- Lower half of an air-valve box on the wrist of an exercise glove. It is fixed to cloth and carries an air distributor and four hand valves.
- Datum: middle of the box, at the cloth; Y to the fingers. Air axis and joint with the cover: Z 12.
- Cover: 64 x 33 mm, corner radii 3.5 mm in front and 11 mm behind, with two 2.2 mm thread-forming screws at (±17.2, 6).
- Distributor: 59 x 8.4 x 8 mm, centred at Y -5.5. Front tubes are 5 mm, swelling to 5.7 mm; two rear necks of 5.2 mm leave at X ±17.
- Valves: at X ±8.6 and ±25.8, Y 23. Each has a square foot 9.4 mm wide, with corners of 1.5 mm radius, from Z 12 down to Z 7; a round retainer below it reaches down to Z 4.85.
- Turning a valve takes up to 0.05 N m; a lever pushed on against its stop can put in 0.3 N m. Hoses are pushed on from behind by hand.
- The maker sews on flat-bed machines; 40,000 a year.

Valve torque and the push of the hose must end in this part, not in the tubes. The base therefore runs on to Y 27, under the valves. Each square foot stands in a pocket 9.5 mm wide between two cheeks. At 0.05 N m its corners press with about 0.05 / 0.0064 = 8 N, which would bend a cheek of 1.4 mm to some 19 MPa at its root. PP bears that, but not a much harder twist. At the stop, 0.3 N m presses with 0.3 / 0.0064 = 47 N and would bend such a cheek to some 114 MPa, while PP yields at about 30 MPa. So the two outer cheeks are 3.5 mm thick, which brings them to 114 x (1.4 / 3.5)² = 18 MPa. They start at Y 12 and stand out 2.05 mm beyond the cover.

Between two pockets there are only 7.7 mm. There the cheeks are 2.4 mm thick, and a web of 2.4 mm, up to Z 12, ties the two cheeks of each hollow together at their front ends. A front corner of a foot presses on the web edgewise, with 47 x 8.3 x 6 / (2.4 x 7.7²) = 16 MPa. A rear corner presses on a cheek that is held at both ends, 8.1 mm apart. Even if only a strip as high as the foot, 5 mm, took it and its ends could turn, it would see 47 x 3.3 x 4.8 / 8.1 = 92 N mm, or 92 x 6 / (5 x 2.4²) = 19 MPa; cheeks and webs of 1.4 mm would come to some 60 MPa.

The cheeks pass their bending on to the floor of the pocket, which at 1.2 mm would see 114 x (1.4 / 1.2)² = 155 MPa. So the pocket floors are 3.5 mm thick as well, which brings them to 18 MPa too and leaves 1.35 mm free below the retainers. A rib under each valve stops 0.25 mm below it.

The distributor lies on two ribs at Z 8. Ribs in front, tied to the screw posts, and ribs behind keep it from sliding when a hose is pushed on or pulled. The ribs behind stand up to Z 12 at X ±8.6, clear of the rear necks.

Inside the box the floor is 1.2 mm thick, so it can be sewn through to the cloth, while the walls round the distributor are 1.8 mm. Hollows between the pockets avoid thick sections. Splitting the box at the air axis makes every tube opening a half round, open at the top, so tubes are laid in. The part is injection-moulded with 1° draft on its walls and pockets and 0.6° on its ribs, posts and screw holes, and its core forms the pockets and openings without slides.

The model, in FreeCAD:

```python
"""Manifold base."""

import math
import FreeCAD as App
import Part
from FreeCAD import Vector

DRAFT = 0.6
PLAY, FIT = 0.1, 0.25  # a side: small and large moulded fits
AXIS = 12  # air line above the cloth
BRANCH = (5, 3)
SWELL = 0.35
COLLAR_D = 5.2
BARREL_D = 9.4
BARREL_LOW = -5
END_PLAY = 0.15
RETAINER_Z = BARREL_LOW - END_PLAY
RETAINER_D = 8.6
RETAINER_T = 2
MANIFOLD_W = 64
MANIFOLD_L = 33
MANIFOLD_WALL = 1.8
MANIFOLD_R = (3.5, 11)  # finger edge, wrist edge
VALVE_PITCH, VALVE_Y, INLET_X = 17.2, 23, 17
CRADLE_END, CHEEK, BASE_T, BASE_RIB = 27, 2.4, 1.2, 1.1  # the base runs on under the four stopcocks and takes their torque
CRADLE_FROM, OUTER_CHEEK, CRADLE_FLOOR = 12, 3.5, 3.5  # thick enough for a lever that is pushed on against its stop
VALVE_XS = [(k - 1.5) * VALVE_PITCH for k in range(4)]
MANIFOLD_SCREWS = [(-VALVE_PITCH, 6), (VALVE_PITCH, 6)]  # they hold the cover
RAIL_W = 8.4
RAIL_H = 8
RAIL_Y = -5.5


def sin(degrees):
    return math.sin(math.radians(degrees))


def tan(degrees):
    return math.tan(math.radians(degrees))


def post(d, at, z0, z1):
    """A round boss or core pin from z0 to its free end at z1, where it has the diameter d."""
    height = abs(z1 - z0)
    return Part.makeCone(d / 2 + height * sin(DRAFT), d / 2, height, Vector(at[0], at[1], z0), Vector(0, 0, z1 - z0))


def rib(length, width, at, z0, z1, draft=DRAFT):
    """A drafted rib or blade from its root at z0 to z1."""
    wires = []
    for z, inset in [(z0, 0), (z1, abs(z1 - z0) * tan(draft))]:
        x, y = length / 2 - inset, width / 2 - inset
        corners = [(-x, -y), (x, -y), (x, y), (-x, y), (-x, -y)]
        wires.append(Part.makePolygon([Vector(at[0] + dx, at[1] + dy, z) for dx, dy in corners]))
    return Part.makeLoft(wires, True, True)


def manifold_outline(inset, z):
    x, y = MANIFOLD_W / 2 - inset, MANIFOLD_L / 2 - inset
    finger, wrist = MANIFOLD_R[0] - inset, MANIFOLD_R[1] - inset
    corners = [(1, 1, finger), (-1, 1, finger), (-1, -1, wrist), (1, -1, wrist)]
    arcs = [
        Part.makeCircle(r, Vector(sx * (x - r), sy * (y - r), z), Vector(0, 0, 1), 90 * k, 90 * k + 90)
        for k, (sx, sy, r) in enumerate(corners)
    ]
    edges = []
    for k, arc in enumerate(arcs):
        edges += [arc, Part.makeLine(arc.Vertexes[-1].Point, arcs[(k + 1) % 4].Vertexes[0].Point)]
    return Part.Wire(edges)


def manifold_block(inset, z):
    """From the joint of base and cover, which lies at the air line, to z."""
    taper = abs(z - AXIS) * tan(1)
    return Part.makeLoft([manifold_outline(inset, AXIS), manifold_outline(inset + taper, z)], True, True)


def manifold_ports():
    ports = [(x, 1, BRANCH[0] / 2 + SWELL + PLAY) for x in VALVE_XS] + [(x, -1, COLLAR_D / 2 + PLAY) for x in (-INLET_X, INLET_X)]
    return [Part.makeCylinder(r, 8, Vector(x, side * MANIFOLD_L / 2 - 4, AXIS), Vector(0, 1, 0)) for x, side, r in ports]


def cradle_pockets():
    """One for each stopcock, open toward the fingers, and between each two a hollow, shut in front by a web."""
    wide = BARREL_D + PLAY
    pockets = [(x, wide, CRADLE_END + 1, CRADLE_FLOOR) for x in VALVE_XS]
    pockets += [(x + VALVE_PITCH / 2, VALVE_PITCH - wide - 2 * CHEEK, CRADLE_END - CHEEK, BASE_T) for x in VALVE_XS[:-1]]
    return [
        rib(width, end - MANIFOLD_L / 2, (x, (end + MANIFOLD_L / 2) / 2), AXIS, floor, 1)
        for x, width, end, floor in pockets
    ]


# the cradle of the stopcocks, wider than the box by its outer cheeks
cradle = rib(
    2 * (VALVE_XS[-1] + (BARREL_D + PLAY) / 2 + OUTER_CHEEK),
    CRADLE_END - CRADLE_FROM,
    (0, (CRADLE_FROM + CRADLE_END) / 2),
    AXIS,
    0,
    1,
)
part = manifold_block(0, 0).fuse(cradle).removeSplitter()
part = part.cut([manifold_block(MANIFOLD_WALL, BASE_T)] + cradle_pockets())  # a thin floor, to be sewn through

# a rest under each stopcock
added = [rib(BASE_RIB, RETAINER_D - 2, (x, VALVE_Y), CRADLE_FLOOR, AXIS + RETAINER_Z - RETAINER_T - FIT) for x in VALVE_XS]

# The distributor lies on two ribs, between stops that take the push of the hose and of the stopcocks
front, rear, wall = RAIL_Y + RAIL_W / 2, RAIL_Y - RAIL_W / 2, MANIFOLD_WALL / 2 - MANIFOLD_L / 2
pins = []
for x, y in MANIFOLD_SCREWS:
    added += [post(4.8, (x, y), BASE_T, AXIS), rib(BASE_RIB + 0.2, y - front, (x, (y + front) / 2), BASE_T, AXIS)]
    pins.append(post(1.7, (x, y), AXIS, BASE_T + 0.5))
    added += [rib(BASE_RIB, RAIL_W + 1, (x / 2, RAIL_Y), BASE_T, AXIS - RAIL_H / 2), rib(BASE_RIB + 0.2, rear - wall, (x / 2, (rear + wall) / 2), BASE_T, AXIS)]

part = part.multiFuse(added).removeSplitter()
result = part.cut(pins + manifold_ports()).removeSplitter()
Part.show(result)
```
